- Role: the standing wall that carries a lift's rack drive behind a vertical ram.
- Datum: the wall's foot, on a base plate 320 mm wide, and the pinion's axis, 239.5 mm up. x runs toward the rack.
- Drive: its mounting plate, 180 wide and 240 high, has slots for M12 screws 55 mm either side of the axis and 104 mm above and below it. A nose of 90 mm diameter passes through the wall and shifts 8 mm each way.
- Grease nozzle: M12, at x = 32, 69.5 mm up.
- Three M18 switches look at the ram at x = -135, -95 and -55, 379.5 mm up.
- Two gussets behind, 190 mm high, at x = ±145.
- Peak forces at the pinion, 102 mm in front of the wall's middle: 17.6 kN up or down, 6.8 kN along x, 6.2 kN along its axis.
- 20 a year.

The pinion sits in front of the wall, so the lift's force bends it. At the lower pair of screws the moment is 17.6 x 0.102 for the lift force and 6.2 x 0.104 for the thrust along the axis, 2.4 kN m in all.

The wall is 320 mm wide, like its base, and 20 mm thick. Less two 12 mm holes, its section modulus there is 296 x 20² / 6 = 19,700 mm³. That gives 124 MPa, with the gussets not counted, against 225 MPa for S235 of this thickness. Toward the foot the thrust's lever grows, and there the gussets share the load.

The 116 mm opening lets the 90 mm nose shift 8 mm each way with 5 mm to spare. The wall is 410 mm high, to take the three 18 mm switch holes above the drive.

It is laser-cut and welded to its base. The small holes are drilled and tapped in a jig afterwards, so that welding can't shift them.

The model, in FreeCAD:

```python
"""Lift drive upright."""

import math
import FreeCAD as App
import Part
from FreeCAD import Vector

NUT_H = 21.5
COLUMN_L = 4090
FLOOR_T = 25
FOOT_T = 20
FOOT_Z = FLOOR_T + NUT_H
COLUMN_Z = FOOT_Z + FOOT_T
CAP_T = 20
CAP_Z = COLUMN_Z + COLUMN_L
RUNWAY_H = 400
RUNWAY_Z = CAP_Z + 2 * CAP_T
RUNWAY_TOP = RUNWAY_Z + RUNWAY_H
SEAT_T = 19.5
GUIDE_T = 25
BLOCK_TOP = 82
GUIDE_RISE = SEAT_T + GUIDE_T + BLOCK_TOP  # from a beam's top to the plate that rides on it
PINION_TEETH = 20
TOOTH_PITCH = 10
PINION_R = PINION_TEETH * TOOTH_PITCH / (2 * math.pi)
DECK_T = 20  # trucks, carriage deck and the Z drive's upright
DRIVE_HOLE = 116
DRIVE_SCREWS = [(s * 104, t * 55) for s in (-1, 1) for t in (-1, 1)]
GREASE_AT = 170
SWITCH_D = 18
TRUCK_Z = RUNWAY_TOP + GUIDE_RISE
GIRDER_H = 400
SHOE_T = 16
GIRDER_Z = TRUCK_Z + DECK_T + SHOE_T
GIRDER_TOP = GIRDER_Z + GIRDER_H
DECK_Z = GIRDER_TOP + GUIDE_RISE
DECK_TOP = DECK_Z + DECK_T
Z_DRIVE_Z = 5560
Z_MOUNT_W = 320
Z_MOUNT_H = 410
BASE_T = 15
Z_SWITCH_Z, Z_SWITCH_TRACKS = 5700, (-135, -95, -55)


def drilled(piece, d, at):
    """Holes through the whole piece, along z."""
    box = piece.BoundBox
    return piece.cut([Part.makeCylinder(d / 2, box.ZLength + 2, Vector(x, y, box.ZMin - 1)) for x, y in at])


def drive_holes(piece, place, grease_side):
    """Where a rack drive at this place pierces its plate: the reducer's nose, the four screws, the grease nozzle."""
    spot = lambda x, y: tuple(place.multVec(Vector(x, y, 0)))[:2]
    piece = drilled(piece, DRIVE_HOLE, [spot(0, 0)])
    return drilled(piece, 12, [spot(*p) for p in (*DRIVE_SCREWS, (grease_side * GREASE_AT, PINION_R))])


def make_lift_drive_upright():
    """Seen from the ram: x toward the rack, y up from its foot."""
    foot = DECK_TOP + BASE_T
    piece = Part.makeBox(Z_MOUNT_W, Z_MOUNT_H, DECK_T, Vector(-Z_MOUNT_W / 2, 0, 0))
    place = App.Placement(Vector(0, Z_DRIVE_Z - foot, 0), App.Rotation(Vector(0, 0, 1), -90))
    piece = drive_holes(piece, place, 1)
    return drilled(piece, SWITCH_D, [(x, Z_SWITCH_Z - foot) for x in Z_SWITCH_TRACKS])


result = make_lift_drive_upright()
Part.show(result)
```
